A jar's lid is pulled shut by a loop that hangs on the clasp's lever and hooks over a nose on the lid. Design that loop. Datum: the axis of its joint with the lever, in the locked position.

- Lever: two eyes of 3.2 mm bore, from 6.4 to 9.8 mm either side of the middle. The loop turns in them.
- The lever's cranks run from these eyes to a pivot 8.4 mm away, their outer faces narrowing from 9.8 to 9.0 mm off the middle. They pass between the loop's sides at dead centre.
- Nose: two 1.6 mm round bars, 6.5 mm either side of the middle. The loop's bar lies across them, its centre 18.7 mm above the datum and 0.9 mm further from the glass.
- Pull: 55 N locked, 80 N at dead centre, with some spring wanted to even out the glass.
- Food splashes and hand washing.
- We need 500,000 a year.

The pull has to come through something springy, so the sides are bowed. It is an inverted U in 1.6 mm half-hard stainless 304 wire, bent on a CNC wire former, with a pin turned inward at each foot.

The feet stand 10.6 mm off the middle, just outside the lever's eyes, and the crossbar's corners are at 8.1 mm, just outside the nose. Straight legs between those points would rub on the cranks at dead centre. Bowing them out to about 11.7 mm clears the cranks and adds the spring. At 80 N each leg carries 40 N, about 3.5 mm outside the middle of the eye: 40 × 3.5 / 0.402 = 350 MPa, well below the yield of about 950 MPa.

The pins run on to 2.8 mm from the middle, so the legs must be spread a long way before they leave the eyes.

The model shows the loop as it sits locked, under load. The wire former bends the bow in each leg 5° further than that, which makes the free loop 3.5 × sin 5° = 0.3 mm shorter. Bent to the locked shape, the loop would be 0.3 mm too long. The pull rises by 25 N over the 0.9 mm of give between locked and dead centre, so the loop would lock with about 25 / 0.9 × 0.3 = 8 N less than the 55 N asked for.

The model, in CadQuery:

```python
"""Catch, drawn as it sits locked. Its knees are formed 5 degrees further."""

from math import hypot, tan
import cadquery as cq

WIRE_D = 1.6
CORNER_R = 2.5
END_CHAMFER = 0.2
JAR_H = 73
GASKET_T = 2
SQUEEZE = 0.4  # how far the ridge presses into the gasket
GROOVE_Z = 4.6
LID_Z = JAR_H + GASKET_T - SQUEEZE
LID_WIRE_Z = LID_Z + GROOVE_Z
PRELOAD = 0.4  # how far the locked catch springs the nose down
SADDLE_DIP = 0.4
B_X, B_Z = -24.3, 61.3
C_X, C_Z = -25.2, LID_WIRE_Z - SADDLE_DIP + WIRE_D - PRELOAD
PIN_Y = 2.8  # where the pins of lever and catch end
FOOT_Y, CROSSBAR_Y = 10.6, 8.1
KNEE_Y, KNEE_H, KNEE_R = 12, 6.5, 10


def centre_line(half, plane):
    """A wire from one end to its middle, and on in mirror image."""
    corners = half + [(-y, h, r) for y, h, r in reversed(half)]
    points = [cq.Vector(y, h, 0) for y, h, _ in corners]
    line = cq.Workplane(plane).moveTo(points[0].x, points[0].y)
    for k in range(1, len(points) - 1):
        into, out, radius = points[k] - points[k - 1], points[k + 1] - points[k], corners[k][2]
        back = radius * tan(into.getAngle(out) / 2)
        start, end = points[k] - into.normalized() * back, points[k] + out.normalized() * back
        line = line.lineTo(start.x, start.y).tangentArcPoint((end.x, end.y), relative=False)
    return line.lineTo(points[-1].x, points[-1].y).wire()


def catch_path():
    """Pin, bowed leg, crossbar."""
    dx, dz = C_X - B_X, C_Z - B_Z
    length = hypot(dx, dz)
    # the catch lies in one plane, leaning from the pins to the crossbar
    plane = cq.Plane(origin=(0, 0, 0), xDir=(0, 1, 0), normal=(dz, 0, -dx))
    pin = [(PIN_Y, 0, 0), (FOOT_Y, 0, CORNER_R)]
    knee = (KNEE_Y, KNEE_H * length / dz, KNEE_R)
    return centre_line([*pin, knee, (CROSSBAR_Y, length, CORNER_R)], plane)


path = catch_path()
d = WIRE_D

result = (
    cq.Workplane("XZ", origin=(0, PIN_Y, 0))
    .circle(d / 2)
    .sweep(path)
    .faces("%PLANE")
    .edges()
    .chamfer(END_CHAMFER)
)
```
